This housing holds the pump's 380 V terminals on the tank's steel lid. Datum: lid top, middle of the housing; x right, y back, z up.

- Lid: M3 threads at (±20, ±28); foam gasket 85 x 80 mm, 4 mm wide, squeezed from 1.5 to 1 mm.
- Under the terminals: earth stud at (21.5, -17), 13 mm high; float switch at (-21.5, 7), 7 mm high.
- Terminal strip, 26 x 48 mm, at z = 24; 2.9 mm screws at (0, ±28).
- Left side, y = 0: M16 gland at z = 82, M20 at z = 41.
- Right side: grommet for a 10 mm hole at y = 7, z = 12. A motor cover starts at x = 43.
- Front: a panel 73 mm wide at z = 24 slides down behind the front edges on tongues 1.5 mm thick at the foot.
- Top cover at z = 99: 3.5 mm screws at (±35, -28) and (±35, 32.5).

Coolant splashes; IP54. 3,000 a year.

Live terminals call for a flame-retardant plastic, and 3,000 a year pays for a mould, so the box is moulded in ABS V0. One slide forms both gland holes and another the grommet's.

A 2.5 mm floor divides it. The terminal strip stands on top at 24 mm; the 21.5 mm below clears the earth stud and float switch. Their wires come up through a 22 x 41 mm opening beside the strip.

Four screw wells reach down to the lid, 1 mm lower than the outer rim. They take the screws' load, so the foam is squeezed to 1 mm however hard the screws are tightened.

The four cover posts are 11 mm square at the floor and cored from below, which leaves walls of about 2 mm that do not sink. Each core stops 3 mm short of the screw hole, so the two never join.

The front is open for wiring. Behind its edges the front posts leave a groove, 1.9 mm wide at the floor, for the panel's tongues.

The model, in build123d:

```python
"""Terminal box."""

from math import radians, tan
from build123d import *

CUT = Mode.SUBTRACT
WALL = 2.5
DRAFT = 0.5
PLINTH_H, LEDGE = 24, 1.3
BOX_AT, BOX_W, BOX_D, BOX_H, BOX_WALL = (10.5, 7), 85, 80, 99, 2
POSTS = [(x, y) for x in (-35, 35) for y in (-28, 32.5)]
BOX_PITCH = (40, 56)
STRIP_PITCH = 56
PANEL_W = 73
GLAND_Z = 82
ENTRY_AT_Z = 41
FOAM_GAP = 1
PUMP_AT = (101, 14)
LUG_T = 4.5
LEAD_Y = PUMP_AT[1] - BOX_AT[1]
LEAD_Z = 12
GROMMET_D = 10


def lean(height, angle=DRAFT):
    return abs(height) * tan(radians(angle))


MOUTH_W, MOUTH_D = (size - 2 * LEDGE - 2 * lean(BOX_H - PLINTH_H) for size in (BOX_W, BOX_D))
LEFT = Rot(0, -90, 0)
RIGHT = Rot(0, 90, 0)


def turned(*profile, mode=Mode.ADD):
    with BuildPart() as feature:
        with BuildSketch(Plane.XZ):
            Polygon(*profile, align=None)
        revolve(axis=Axis.Z)
    add(feature.part, mode=mode)


def block(w, d, r, z0, z1, taper=0, mode=Mode.ADD):
    with BuildPart() as feature:
        with BuildSketch():
            RectangleRounded(w, d, r) if r else Rectangle(w, d)
        extrude(amount=abs(z1 - z0))
        if taper:
            draft(feature.faces().sort_by(Axis.Z)[1:-1], Plane.XY, taper)
    add(Pos(0, 0, z0) * Rot(180 * (z1 < z0), 0, 0) * feature.part, mode=mode)


def boss(d, z0, z1, taper=0, mode=Mode.ADD):
    turned((0, z0), (d / 2, z0), (d / 2 - lean(z1 - z0, taper), z1), (0, z1), mode=mode)


def bore(d, z0, z1, taper=0):
    boss(d, z0, z1, taper, CUT)


def corners(w, d):
    return [(x / 2, y / 2) for x in (-w, w) for y in (-d, d)]


def grommet_hole():
    with BuildPart() as hole, Locations(Pos(BOX_W / 2, LEAD_Y, LEAD_Z) * LEFT):
        boss(GROMMET_D, -6, 4, DRAFT)
    return hole.part


def gland_holes():
    with BuildPart() as holes:
        for d, z in ((16.4, GLAND_Z), (20.4, ENTRY_AT_Z)):
            with Locations(Pos(-BOX_W / 2, 0, z) * RIGHT):
                boss(d, -6, 6, DRAFT)
    return holes.part


with BuildPart() as box:
    under, w, d = PLINTH_H - WALL, MOUTH_W - 2 * BOX_WALL, MOUTH_D - 2 * BOX_WALL
    block(BOX_W, BOX_D, 2.5, FOAM_GAP, PLINTH_H, DRAFT)
    block(BOX_W - 2 * LEDGE, BOX_D - 2 * LEDGE, 2, PLINTH_H, BOX_H, DRAFT)
    block(BOX_W - 2 * WALL, BOX_D - 2 * WALL, 1, 0, under, DRAFT, CUT)
    block(w, d, 1, BOX_H, PLINTH_H, DRAFT, CUT)
    with Locations((0, -d / 2)):  # the panel slides down between the front wall's lips and the front posts, and is cemented tight there
        block(PANEL_W + 0.4 + 2 * lean(BOX_H - PLINTH_H), 12, 0, BOX_H, PLINTH_H, DRAFT, CUT)
    with Locations(*POSTS):
        block(11, 11, 2.5, PLINTH_H, BOX_H, DRAFT)
        bore(7, under, BOX_H - 15, DRAFT)
        bore(2.8, BOX_H, BOX_H - 12, DRAFT)
    with Locations(*corners(*BOX_PITCH)):
        boss(12.3, under, 0, DRAFT)
        bore(8.3, PLINTH_H, LUG_T, DRAFT)
        bore(3.6, 0, LUG_T, DRAFT)
    with GridLocations(0, STRIP_PITCH, 1, 2):
        boss(6.5, under, under - 9, DRAFT)
        bore(2.4, under - 9, PLINTH_H, DRAFT)
    with Locations((24, 0)):  # leads come up here
        block(22, 41, 4, under, PLINTH_H, 1, CUT)
    add([grommet_hole(), gland_holes()], mode=CUT)

result = box.part
```
